At a truck's front left corner a 270° safety scanner looks out through a slot in the steel skirt. We need the slot's back wall, which also holds the scanner: 300 a year.

Datum: the scanner's axis; x forward, y outward, heights from the floor. The field's edges run straight back and straight inward from the axis. The slot ends at x −281 along the side and at y −321 along the front. There the skirt's inner face is at y +7 on the side and x +18 at the front. Dirt must not get in round the slot's ends.

The scanner's bracket is 54 mm wide and faces the truck's middle diagonally, 53.7 mm behind the axis. It takes two M4 screws, 40 mm apart and 132 mm up, with its cable between them. Steel lips above and below the slot end against the wall, between 49 and 150 mm up. The bumper's cable passes at x −210, 58 mm up, in a grommet for an 8 mm hole.

The field decides the line. The wall runs 12 mm inside the edge that looks back and 8 mm behind the edge that looks inward, so neither run shades the scanner. A 45° face, 79 mm long, joins them and gives the 54 mm bracket a flat seat.

Both ends turn outward by 90° and stop 1 mm short of the skirt. They cost the field a few degrees at its limits, where the skirt itself would hide the view anyway. Left open, the 1 mm gap would let dirt in, so after painting a bead of sealant closes it from behind at both ends, from the wall's foot up to the upper lip. The lip's weld to the wall runs on across both turned ends, so that no dirt rises past it there. Above that lip the gap lies inside the skirt, and at the side end a lug of the skirt covers it from 125 mm up.

That makes one strip with four bends, so it is laser-cut from 3 mm S235 and folded. It reaches from 48 to 158 mm above the floor, and so backs both lips over their whole height for welding.

Two 4.5 mm holes take the scanner's screws, with a 14 mm hole between them for its cable. An 8 mm hole low on the side run takes the grommet.

The model, in FreeCAD:

```python
"""Left guard wall, drawn in the truck's coordinates: the scanner's axis stands at x = 296, y = 400, and z = 0 is the floor."""

import math
import FreeCAD as App
import Part
from FreeCAD import Vector

T3 = 3.04
CLEAR = {3: 3.4, 4: 4.5, 5: 5.5, 6: 6.6, 8: 9, 10: 11, 12: 13.5}
EDGE_BREAK = 0.2  # brushed onto the cut edges that a hand meets, on blanks too large for the tumbler
Y = Vector(0, 1, 0)
Z = Vector(0, 0, 1)
SIDES = (-1, 1)  # right, left
HALF_W = 410
FRONT_X = 318
BOW_R = 3000
GUARD_X, GUARD_Y, GUARD_SUM, GUARD_END_X, GUARD_END_Y, GUARD_Z = 288, 388, 620, 16, 80, (48, 158)
SCANNER_X = 296
SCANNER_Y = 400
EDGE_LEAD = (86, 58)


def outline(points, z):
    """A face at height z, through (u, v, corner radius)."""
    at = [Vector(p[0], p[1], z) for p in points]
    ends, arcs = [], []
    for k, p in enumerate(points):
        if not p[2]:
            ends.append((at[k], at[k]))
            arcs.append(None)
            continue
        a = (at[k - 1] - at[k]).normalize()
        b = (at[(k + 1) % len(at)] - at[k]).normalize()
        half = a.getAngle(b) / 2
        start = at[k] + a * (p[2] / math.tan(half))
        end = at[k] + b * (p[2] / math.tan(half))
        middle = at[k] + (a + b).normalize() * (p[2] / math.sin(half) - p[2])
        ends.append((start, end))
        arcs.append(Part.Arc(start, middle, end).toShape())
    edges = []
    for k, arc in enumerate(arcs):
        if arc:
            edges.append(arc)
        edges.append(Part.LineSegment(ends[k][1], ends[(k + 1) % len(ends)][0]).toShape())
    return Part.Face(Part.Wire(edges))


def folded(points, t, r, z):
    """The section of a bent sheet: points follow one face, the metal lies to their left, r is the inside radius."""
    at = [Vector(x, y, 0) for x, y in points]
    ways = [(b - a).normalize() for a, b in zip(at, at[1:])]
    near, far = [], []
    for k, p in enumerate(at):
        a, b = ways[max(k - 1, 0)], ways[min(k, len(ways) - 1)]
        turn = a.cross(b).z
        q = p + Z.cross(a + b) * (t / (1 + a.dot(b)))
        radii = (0, 0) if abs(turn) < 1e-9 else (r + t, r) if turn > 0 else (r, r + t)
        near.append((p.x, p.y, radii[0]))
        far.append((q.x, q.y, radii[1]))
    return outline(near + far[::-1], z)


def bore(d, at, way, depth):
    return Part.makeCylinder(d / 2, depth + 2, at - way, way)


def deburred(blank, t):
    """A piece of sheet t thick, with the edges of its outline broken."""
    rims, flats = [], []
    for f in blank.Faces:
        if any(isinstance(e.Curve, Part.Line) and abs(e.Length - t) < 0.005 * t for e in f.Edges):
            rims.append(f)
        else:
            flats += f.Edges
    edges = [e for f in rims for e in f.Edges if len(e.Vertexes) == 2 and any(e.isSame(other) for other in flats)]
    return blank.makeChamfer(EDGE_BREAK, edges)


BOW_X = FRONT_X - BOW_R


def bow(y, inset=0):
    """x of the bowed front."""
    return BOW_X + math.sqrt((BOW_R - inset) ** 2 - y * y)


SCANNER_BACK = (SCANNER_X + SCANNER_Y - GUARD_SUM) / math.sqrt(2)
SCANNER_SCREWS = [(s * 20, 132) for s in SIDES]


def on_wall(v, z):
    out = Vector(1, 1, 0).normalize()
    return Vector(SCANNER_X, SCANNER_Y, z) - out * SCANNER_BACK + Z.cross(out) * v


def guard_wall():
    """The back of the scan slot, turned out to shut both its ends; it carries the scanner."""
    # The ends stop 1 mm short of the skirt; a bead of sealant closes that gap after painting
    x, y = GUARD_END_X - 1, GUARD_END_Y - 1
    line = [
        (bow(y, T3 + 1), y),
        (GUARD_X, y),
        (GUARD_X, GUARD_SUM - GUARD_X),
        (GUARD_SUM - GUARD_Y, GUARD_Y),
        (x, GUARD_Y),
        (x, HALF_W - T3 - 1),
    ]
    wall = folded(line, T3, T3, GUARD_Z[0]).extrude(Z * (GUARD_Z[1] - GUARD_Z[0]))
    inward = Vector(-1, -1, 0).normalize()
    holes = [bore(CLEAR[4], on_wall(*p), inward, T3) for p in SCANNER_SCREWS]
    holes.append(bore(14, on_wall(0, 132), inward, T3))
    holes.append(bore(8, Vector(EDGE_LEAD[0], GUARD_Y, EDGE_LEAD[1]), Y * -1, T3))
    return wall.cut(holes)


result = deburred(guard_wall(), T3)
Part.show(result)
```
